Container doors are held open by stays: 16 mm rods whose two legs, 130 and 58 mm long from the rod's axis, are bent down 300 mm apart to a radius of 24 mm. Design the seat in which a stay turns on its long leg and parks its short one, with the pivot at the left or at the right; a lift of 45 mm must free the short leg, and wind on the door loads the stay lengthwise with up to 2.6 kN. The legs stand 30 mm in front of an upright steel face, where 55 mm is free, and that face may be two wall crests 72 mm wide at 278 mm centres, a door rail 80 mm high or the upper edge of a sill; it is exposed to rain, and 800 are needed a year.

A leg that turns under a sideways load needs two supports, one above the other. A channel gives both: 4 mm S235, laser cut and folded to 50 x 50 mm, then welded on by its back and painted.

The stay's bend settles in the mouth of the 17 mm hole, with the rod's axis 20 mm above the upper ledge. The ledges are 46 mm apart between their middles, so the upper one takes 2.6 x 68 / 46 = 3.8 kN. On 16 x 4 mm of hole wall that is 60 MPa.

The parked tip reaches 38 mm below the top, so the 45 mm lift frees it. Both ends are drilled through both ledges, and either can be the pivot.

At 348 mm long, the bracket has 24 mm beyond each hole's centre and covers both wall crests almost fully. Its front corners are rounded to 15 mm.

CAD program (build123d, mm):

```python
"""Stay bracket. A channel with its back on y = 0 and its top on z = 0"""

from build123d import *

def grid(us, vs):
    return [(u, v) for u in us for v in vs]


def pair(apart, middle=0):
    return (middle - apart / 2, middle + apart / 2)


STAY_L = 300
STAY_HOLE, STAY_Y, STAY_LEDGE, STAY_T, STAY_H, STAY_END, STAY_CORNER = 17, 30, 50, 4, 50, 24, 15


def side(x):
    """The plane at x for sketches in (y, z); it looks toward +x."""
    return Plane.YZ.offset(x)


def level(z):
    return Plane.XY.offset(z)


def folded(path, t):
    """Section of sheet t thick that lies left of the path, bent at each corner to an inside radius of t."""
    points = [Vector(*p) for p in path]
    ways = [(b - a).normalized() for a, b in zip(points, points[1:])]
    lefts = [Vector(-w.Y, w.X) for w in (ways[0], *ways, ways[-1])]
    others = [p + (a + b) * (t / (1 + a.dot(b))) for p, a, b in zip(points, lefts, lefts[1:])]
    bends = [(q, p) if a.cross(b).Z > 0 else (p, q) for p, q, a, b in zip(points[1:], others[1:], ways, ways[1:])]
    with BuildSketch() as section:
        Polygon(*points, *reversed(others), align=None)
        for corners, radius in zip(zip(*bends), (t, 2 * t)):
            fillet([v for v in section.vertices() if any((Vector(v) - c).length < 0.001 for c in corners)], radius)
    return section.sketch


def drill(plane, spots, d, depth=None):
    with Locations(*[plane * Pos(*spot) for spot in spots]):
        Hole(d / 2, depth)


with BuildPart() as bracket:
    path = [(-STAY_LEDGE, -STAY_H), (0, -STAY_H), (0, 0), (-STAY_LEDGE, 0)]
    extrude(side(0) * folded(path, STAY_T), STAY_L / 2 + STAY_END, both=True)
    fillet(bracket.edges().filter_by(Axis.Z).group_by(Axis.Y)[0], STAY_CORNER)
    drill(level(0), grid(pair(STAY_L), [-STAY_Y]), STAY_HOLE)

result = bracket.part
```
